All cables enter a robot through a window in the rear of its base, 210 × 130. Design what closes it and carries the connectors. Use x and y from the window's centre, seen from outside on the bench; +y faces the floor once fitted.

The base has M6 threads at x = 0, ±119, y = ±80, under a 3 mm rubber gasket; its face is 200 high, and 267 wide at the top to 278 at the floor. The power connector at (−47, −32) needs an opening of 108 × 35 and M4 screws on 130 × 32. The signal connector at (−47, 32) needs 82 × 35 and 103 × 32. Both have flanges 4 thick.

Inside, a board at (61, −24) stands on M3 posts, 70 × 40 apart. Outside, a battery at (64, 32) has M3 screws 68 apart along x, under a hood with M4 screws 62 apart along y; its lead needs a 6 mm hole at (64, 15). IP54. 300 a year.

Everything sits in one plane, so this is a flat plate. S235 sheet is cut by laser with all its openings, then the threads are drilled and tapped in a jig, and it is painted.

It measures 258 × 182 with 8 mm corners. That covers the window by 24 to 26 mm all round, enough for the gasket and the six M6 screws.

At 4 mm thick it gives an M4 thread 5.7 turns, so the connectors need no nuts behind. It also gives the screws a fixed end: M4 × 8 through a 4 mm flange finishes flush. That matters at x = −112, where the power connector's outer screws lie beyond the window, over the gasket, and a longer screw would pierce it. The two connector openings differ in length, so neither connector fits the other's place. The lead's hole lies under the battery hood, out of the mist.

The model, in CadQuery:

```python
"""Connector plate."""

import cadquery as cq

CLEARANCE = {3: 3.4, 4: 4.5, 5: 5.5, 6: 6.6, 8: 9, 10: 11, 12: 13.5, 20: 22}

PLATE_BOLTS = [(x, y) for x in (-119, 0, 119) for y in (-80, 80)]
PLATE_SIZE = (258, 182, 4)
SOCKET_AT, SOCKET_CUTOUTS = [(-47, -32), (-47, 32)], [(108, 35), (82, 35)]
SOCKET_BOLTS = [[(side * apart / 2, y) for side in (-1, 1) for y in (-16, 16)] for apart in (130, 103)]
BOARD_AT = (61, -24)
BOARD_BOLTS = [(x, y) for x in (-35, 35) for y in (-20, 20)]
BATTERY_AT, BATTERY_BOLTS, CELL_LEAD, LEAD_HOLE = (64, 32), [(-34, 0), (34, 0)], (0, -17), 6
HOOD_BOLTS = [(0, -31), (0, 31)]
SOCKET_TAPS = [(a + x, b + y) for (a, b), bolts in zip(SOCKET_AT, SOCKET_BOLTS) for x, y in bolts]
BOARD_TAPS = [(a + x, b + y) for (a, b), bolts in ((BOARD_AT, BOARD_BOLTS), (BATTERY_AT, BATTERY_BOLTS)) for x, y in bolts]
HOOD_TAPS = [(BATTERY_AT[0] + x, BATTERY_AT[1] + y) for x, y in HOOD_BOLTS]


def drill(piece, points, d):
    """Cuts through holes in the piece; threads are plain, at their major diameter."""
    return piece.faces(">Z").workplane(origin=(0, 0, 0)).pushPoints(points).hole(d)


plate = cq.Workplane("XY").box(*PLATE_SIZE, centered=(True, True, False)).edges("|Z").fillet(8)
for place, cutout in zip(SOCKET_AT, SOCKET_CUTOUTS):
    opening = cq.Workplane("XY").center(*place).rect(*cutout).extrude(PLATE_SIZE[2]).edges("|Z").fillet(4)
    plate = plate.cut(opening)

plate = drill(plate, [(BATTERY_AT[0] + CELL_LEAD[0], BATTERY_AT[1] + CELL_LEAD[1])], LEAD_HOLE)
plate = drill(plate, PLATE_BOLTS, CLEARANCE[6])
plate = drill(plate, SOCKET_TAPS, 4)
plate = drill(plate, BOARD_TAPS, 3)
plate = drill(plate, HOOD_TAPS, 4)

result = plate
```
